Spectacle tips of soft plastic need a metal core that holds their bend behind the ear. Lengths run back from the collar face of the temple.

- In front, the core enters a socket 1.45 mm in diameter and 2 mm deep, square to the face.
- The plastic tip is bought straight, 65 mm long, with a 1.45 mm bore 56.9 mm deep. It is warmed, pushed on from behind after the core has its shape, and must butt on the face.
- The ear bears about 29 mm behind the face. Beyond it, the tip should have turned down by 40 to 50 degrees.
- The ear may push with 1 N, and the core must spring back. An optician must still be able to bend it by hand.
- The shop's bender takes bare wire only.
- The core shows through the frosted tip, so it should be gold coloured.
- Quantity: 100,000 a year.

I take 1.4 mm stainless 304 wire, which slips into both the socket and the tip with 0.05 mm of play. At the collar, 1 N makes 29 N·mm. Divided by 0.269 mm³, this is 108 MPa, low enough for the wire to spring back, while an optician can still set it by hand.

The wire stays straight for 10 mm behind the face and then bends once through 45°, at a radius of 33 mm. The bend ends about 36 mm behind the face, so it lies over the ear. Its large radius lets the warm tip slide round it. A straight run of 20.5 mm follows.

The core ends 56.4 mm behind the face, 0.5 mm short of the bottom of the bore, so the tip meets the collar first. Both ends have a 0.3 mm chamfer, which leads the wire into the socket and the tip onto the wire. The wire is cut and bent bare, welded into its socket, and then gold plated.

The model, in FreeCAD:

```python
"""Tip core. The origin is on the collar face; Y runs back and X points down."""

from math import cos, radians, sin
import FreeCAD as App
import Part
from FreeCAD import Vector

CORE_SEAT = 2
TIP_LEAD = 10
TIP_R = 33
TIP_BEND = 45
TIP_DROP = 29.5
CORE_D, CORE_SHORT, CORE_CHAMFER = 1.4, 9, 0.3  # for standard slip-on tips

d = CORE_D
bend = radians(TIP_BEND)
drop = TIP_DROP - CORE_SHORT

# The tip's centre line
bend_start = Vector(0, TIP_LEAD, 0)
bend_centre = Vector(TIP_R, TIP_LEAD, 0)
bend_end = bend_start + Vector(TIP_R * (1 - cos(bend)), TIP_R * sin(bend), 0)
drop_dir = Vector(sin(bend), cos(bend), 0)

lead_rod = Part.makeCylinder(
    d / 2, CORE_SEAT + TIP_LEAD, Vector(0, -CORE_SEAT, 0), Vector(0, 1, 0)
)
section = Part.Face(Part.Wire(Part.makeCircle(d / 2, bend_start, Vector(0, 1, 0))))
bend_rod = section.revolve(bend_centre, Vector(0, 0, -1), TIP_BEND)
drop_rod = Part.makeCylinder(d / 2, drop, bend_end, drop_dir)

rod = lead_rod.multiFuse([bend_rod, drop_rod]).removeSplitter()
end_edges = [
    edge
    for face in rod.Faces
    if isinstance(face.Surface, Part.Plane)
    for edge in face.Edges
]
rod = rod.makeChamfer(CORE_CHAMFER, end_edges)

result = rod
Part.show(result)
```
